Twelve of these close a 70 mm sphere that cages 21.6 mm balls, one window each. Datum: sphere centre, z through the window.

- Five equal neighbours: planes through the centre, 31.7° from z.
- Ball: seated at z 25.6, pushed outward with 0.7 N. Pressed in 6.4 mm, it must roll to any neighbour's window.
- Colour ring: bore 22.6, outside 26.4, foot at z 31.9. Five legs toward the corners, 3 wide, 0.95 thick, with 0.35 outward barbs at z 28.5.
- Five corner caps, axes 37.4° from z: 39° cone, 15.2 across at the sphere; underside 33.4 from centre. A lug toward the window, 1.5 deep, ±27°, inner flat 4.7 off the cap's axis. Prongs at the seams, outer faces 3.05 off axis, 0.5 barbs at 29.8.

Loads: 133 N inward, 90 N outward, 0.91 m drops. No slanted mould slides. 3.6 million a year.

With no slanted slides, everything must draw along z. ABS, injection moulded, is tough enough for drops and cheap at this volume.

The cap beds open at 39° against their 37.4° tilt, and the V-shaped half slots at 35° against the edge's 31.7°. The ledges for the ring's barbs open into the inside, so the mould reaches them from there.

The window narrows to 19.8 mm, which keeps the ball in, and its inner rim is rounded by 0.5 mm as a seat. Five tracks lead from it to crests 30.1 mm from the centre, which a ball clears when pressed in 6.4 mm. The wall there is solid, 4.9 mm or 3.9 mm under a slot, for the drops.

Each edge has a tongue and a groove to line up the neighbours. Their flanks lie 30° from the edge face, so a panel can still enter along z. The corners are cut back 17.8 mm from the axis, which leaves a place for the gate under a cap and a lead-in for the prongs.

The model, in CadQuery:

```python
"""Shell panel. A twelfth of the shell: half a slot, a tongue and a groove on each edge, and a third of a cap's bed on each corner.
The wall is solid over the crests: the balls run on it, and it takes the blow of a drop."""

import cadquery as cq
from math import acos, atan, cos, degrees, hypot, radians, sin, sqrt, tan

SHELL_R = 35
DRAFT, SHUT_OFF = 1, 3  # degrees, the second where steel shuts on steel
PLAY, CLOSE = 0.1, 0.05  # a side, the second on faces that locate
EDGE_ROUND = 0.3  # in the joints
WINDOW_R, THROAT, WINDOW_FLARE = 9.9, 0.7, 7  # the throat keeps a ball in; the flare lets a 20 mm thumb push it past the crest
LIP_R, LIP_TOP, LIP_ROUND = 11.2, 33.7, 0.45
SLOT_W, SLOT_DEPTH, SLOT_FLOOR, SLOT_ROUND = 1.8, 1, 0.4, 0.4  # a V, so that a panel draws along its axis
SEAT_Z, SEAT_ROUND, TRACK_R = 30, 0.5, 11.2  # the inner rim that a ball sits in, scalloped by five tracks to the next windows
FUNNEL = 37  # degrees at which the inside falls away from the rim
CREST_R, TRACK_OFFSET = 30.1, 10  # a track is struck from behind the middle, so a ball's centre runs downhill from the crest at 22 degrees
TONGUE_L, TONGUE_W, TONGUE_H = 6, 2.8, 0.65
TONGUE_AT, TONGUE_TAPER = (31.7, 3.6), 60  # the taper lets a panel go in between its neighbours
WELL_R, WELL_DEPTH, WELL_TAPER = 12.5, 0.8, 10  # for the scar of the ring's gate, and for its edge, which dips as it snaps in
GATE_FLAT = 17.8  # the corners end this far from the axis: room for a gate's scar, and a lead-in for the prongs
CAP_R = 7.6
CAP_ROUND = 0.4
BED_FLOOR, BED_TAPER = 33.4, 39  # the taper lets a panel draw along its own axis
LUG_FLAT, LUG_H, LUG_ANGLE, LUG_ROUND = 4.7, 1.5, 27, 0.2
HOLE_FLAT, HOLE_FOOT, LEDGE_R = 3.1, 29.9, 4.3
RING_R = 13.2
RING_FOOT, RING_CATCH = 31.9, 28.6
LEG_W = 3
LEG_T = 0.95
LEG_ROOM = 0.5
LEG_HOOK = 15  # degrees: barb and ledge are hooked, so that a pull draws them together
LEDGE_ARC = 18  # degrees round the window


def height(sphere_r, r):
    """How high a sphere's skin lies at r from its axis."""
    return sqrt(sphere_r**2 - r**2)


def lean(length, angle=DRAFT):
    """How far a tapered wall moves aside over its length."""
    return length * tan(radians(angle))


def to_skin(x, z, angle):
    """Where a line from a point in the section meets the shell's skin."""
    dx, dz = cos(radians(angle)), sin(radians(angle))
    along = x * dx + z * dz
    length = sqrt(along**2 + SHELL_R**2 - x**2 - z**2) - along
    return x + length * dx, z + length * dz


def five(tilt, start=0):
    """Five axes, tilted from z and evenly spaced round it."""
    return [
        cq.Location((0, 0, 0), (0, 0, 1), start + 72 * k) * cq.Location((0, 0, 0), (0, 1, 0), tilt)
        for k in range(5)
    ]


def placed(tool, axes):
    """Copies of a tool, one on each axis."""
    return cq.Workplane().newObject([tool.val().moved(axis) for axis in axes])


APART = degrees(atan(2))  # from window to window
TO_CAP = degrees(acos(1 / tan(radians(36)) / tan(radians(60))))  # from a window to its five caps


def v_groove(sphere_r, width, depth, floor):
    """A groove in a sphere's skin that crosses the z axis along x."""
    top = width - floor / 2
    return (
        cq.Workplane("YZ")
        .polyline([(-floor / 2, sphere_r - depth), (floor / 2, sphere_r - depth),
                   (top, sphere_r + depth), (-top, sphere_r + depth)])
        .close()
        .revolve(APART, (0, 0, 0), (1, 0, 0))
        .rotate((0, 0, 0), (0, 1, 0), -APART / 2)
    )


def twelfth():
    """The five-sided pyramid that one panel fills, with its corners cut back."""
    flats = (
        cq.Workplane()
        .polygon(5, 2 * GATE_FLAT / cos(radians(36)))
        .extrude(SHELL_R)
        .rotate((0, 0, 0), (0, 0, 1), 36)
    )
    # the tip is left off: the shell is hollow there
    return (
        cq.Workplane()
        .polygon(5, 2 * lean(SHELL_R, TO_CAP))
        .extrude(SHELL_R / 2, taper=APART / 2)
        .rotate((0, 0, 0), (1, 0, 0), 180)
        .translate((0, 0, SHELL_R))
        .intersect(flats)
    )


def track():
    """A ball's way along x, from under the window to past the crest."""
    floor_r = hypot(CREST_R * sin(radians(APART / 2)) + TRACK_OFFSET, CREST_R * cos(radians(APART / 2)))
    return (
        cq.Workplane("YZ")
        .moveTo(0, floor_r - TRACK_R)
        .circle(TRACK_R)
        .revolve(APART / 2, (0, 0, 0), (1, 0, 0))
        .rotate((0, 0, 0), (0, 1, 0), APART / 3)
        .translate((-TRACK_OFFSET, 0, 0))
    )


def tongue(play):
    """A V-shaped ridge that stands on z = 0, or the groove for it."""
    return (
        cq.Workplane()
        .center(*TONGUE_AT)
        .slot2D(TONGUE_L + 2 * play, TONGUE_W + 2 * play, 90)
        .extrude(TONGUE_H + play / 2, taper=TONGUE_TAPER)
    )


def blade(root, width):
    """A snap arm's width, along y: it narrows downward from its root."""
    tip = width / 2 - lean(CAP_R, SHUT_OFF)
    return (
        cq.Workplane("YZ")
        .polyline([(-width / 2, root), (-tip, root - CAP_R), (tip, root - CAP_R), (width / 2, root)])
        .close()
        .extrude(SHELL_R)
    )


def leg(section, width):
    """A strip of a turned section under the ring's foot: a leg, or the hole for it."""
    return cq.Workplane("XZ").polyline(section).close().revolve().intersect(blade(RING_FOOT, width))


def ledge():
    """The pocket under a leg's hole, into which its barb springs."""
    end_r, floor = RING_R + LEG_ROOM, RING_CATCH - LEG_W
    return (
        cq.Workplane("XZ")
        .polyline([(LIP_R, floor), (end_r + PLAY, floor), (end_r, RING_CATCH + lean(LEG_ROOM, LEG_HOOK)),
                   (RING_R, RING_CATCH), (LIP_R, RING_CATCH)])
        .close()
        .revolve(LEDGE_ARC, (0, 0, 0), (0, 1, 0))
        .rotate((0, 0, 0), (0, 0, 1), -LEDGE_ARC / 2)
    )


def plug(dome_r, play):
    """A countersunk disc with three lugs: the body of a cap, or the room for it. x points to a window."""
    flat, foot = LUG_FLAT - play, BED_FLOOR - LUG_H - 2 * play
    foot_r = CAP_R + 2 * play - lean(height(SHELL_R, CAP_R) - foot, BED_TAPER)
    section = (
        cq.Sketch()
        .polygon([(0, foot), (foot_r, foot), (foot_r + lean(dome_r - foot, BED_TAPER), dome_r), (0, 2 * dome_r), (0, foot)])
        .circle(dome_r, mode="i")
        .vertices(">X")
        .fillet(CAP_ROUND)
    )
    disc = cq.Workplane("XZ").placeSketch(section).revolve()

    outline = [(x, side * (lean(x, LUG_ANGLE) + 2 * play))
               for x, side in ((flat, 1), (flat, -1), (2 * CAP_R, -1), (2 * CAP_R, 1))]
    lug = cq.Workplane(origin=(0, 0, BED_FLOOR)).polyline(outline).close().extrude(foot - BED_FLOOR)
    between = cq.Workplane(origin=(0, 0, BED_FLOOR)).circle(CAP_R).extrude(foot - BED_FLOOR)
    for k in range(3):
        between = between.cut(lug.rotate((0, 0, 0), (0, 0, 1), 120 * k))
    between = between.faces(">Z").edges("%LINE").fillet(EDGE_ROUND)
    return disc.cut(between).edges("<Z").fillet(LUG_ROUND)


groove_r, well_z, back_r = RING_R + PLAY, RING_FOOT - WELL_DEPTH, RING_R - LEG_T - LEG_ROOM
leg_hole = [(back_r, RING_CATCH), (RING_R, RING_CATCH), (RING_R + CLOSE, RING_FOOT), (back_r - CLOSE, RING_FOOT)]
throat_r = WINDOW_R - lean(THROAT)
rim = [(WINDOW_R + SEAT_ROUND * (1 + cos(radians(a))), SEAT_Z + SEAT_ROUND * sin(radians(a)))
       for a in (180, 225 - FUNNEL / 2, 270 - FUNNEL)]
skin_top, skin_foot = to_skin(groove_r, well_z, 90 - DRAFT), to_skin(*rim[2], -FUNNEL)
skin_mid = (skin_top[0] + skin_foot[0]) / 2

outline = (
    cq.Workplane()
    # ring groove
    .moveTo(*skin_top)
    .lineTo(groove_r, well_z)
    .lineTo(WELL_R + lean(WELL_DEPTH, WELL_TAPER), well_z)
    .lineTo(WELL_R, RING_FOOT)
    # lip
    .lineTo(LIP_R, RING_FOOT)
    .lineTo(LIP_R - lean(LIP_TOP - RING_FOOT), LIP_TOP)
    # flare, throat, rim and funnel
    .lineTo(throat_r + lean(LIP_TOP - SEAT_Z - THROAT, WINDOW_FLARE), LIP_TOP)
    .lineTo(throat_r, SEAT_Z + THROAT)
    .lineTo(*rim[0])
    .threePointArc(rim[1], rim[2])
    .lineTo(*skin_foot)
    .threePointArc((skin_mid, height(SHELL_R, skin_mid)), skin_top)
    .close()
)
section = (
    cq.Sketch()
    .face(outline.val())
    .vertices(cq.selectors.BoxSelector((0, well_z - PLAY, -1), (SHELL_R, RING_FOOT + PLAY, 1)))
    .fillet(EDGE_ROUND)
    .reset()
    .vertices(">Y")
    .fillet(LIP_ROUND)
)
panel = cq.Workplane("XZ").placeSketch(section).revolve()

# edges: slots, tracks, grooves and tongues
panel = panel.intersect(twelfth())
slots = five(APART / 2, 36)
groove = v_groove(SHELL_R, SLOT_W, SLOT_DEPTH, SLOT_FLOOR).rotate((0, 0, 0), (0, 0, 1), 90)
panel = panel.cut(placed(groove, slots))
brinks = [(slot * cq.Location((-SLOT_W / 2, 0, SHELL_R))).toTuple()[0] for slot in slots]
panel = panel.newObject(
    [panel.edges(cq.selectors.NearestToPointSelector(brink)).val() for brink in brinks]
).fillet(SLOT_ROUND)
panel = panel.cut(placed(track(), five(0, 36)))
joints = five(APART / 2 - 90, 36)
panel = panel.cut(placed(tongue(PLAY), joints))
panel = panel.union(placed(tongue(0).rotate((0, 0, 0), (1, 0, 0), 180), joints))

# corners: the caps' beds, the holes for their prongs and the ledges that these catch under
corners = five(TO_CAP)
bed = plug(SHELL_R + CAP_R, CLOSE).rotate((0, 0, 0), (0, 0, 1), 180)
hole = (
    cq.Workplane(origin=(0, 0, HOLE_FOOT))
    .polygon(6, 2 * HOLE_FLAT / cos(radians(30)))
    .extrude(CAP_R)
    .rotate((0, 0, 0), (0, 0, 1), 30)
)
undercut = cq.Workplane(origin=(0, 0, HOLE_FOOT)).circle(LEDGE_R).extrude(-LEDGE_R)
for tool in (bed, hole, undercut):
    panel = panel.cut(placed(tool, corners))

# holes and ledges for the ring's legs
for tool in (leg(leg_hole, LEG_W + 2 * PLAY), ledge()):
    panel = panel.cut(placed(tool, five(0)))

result = panel
```
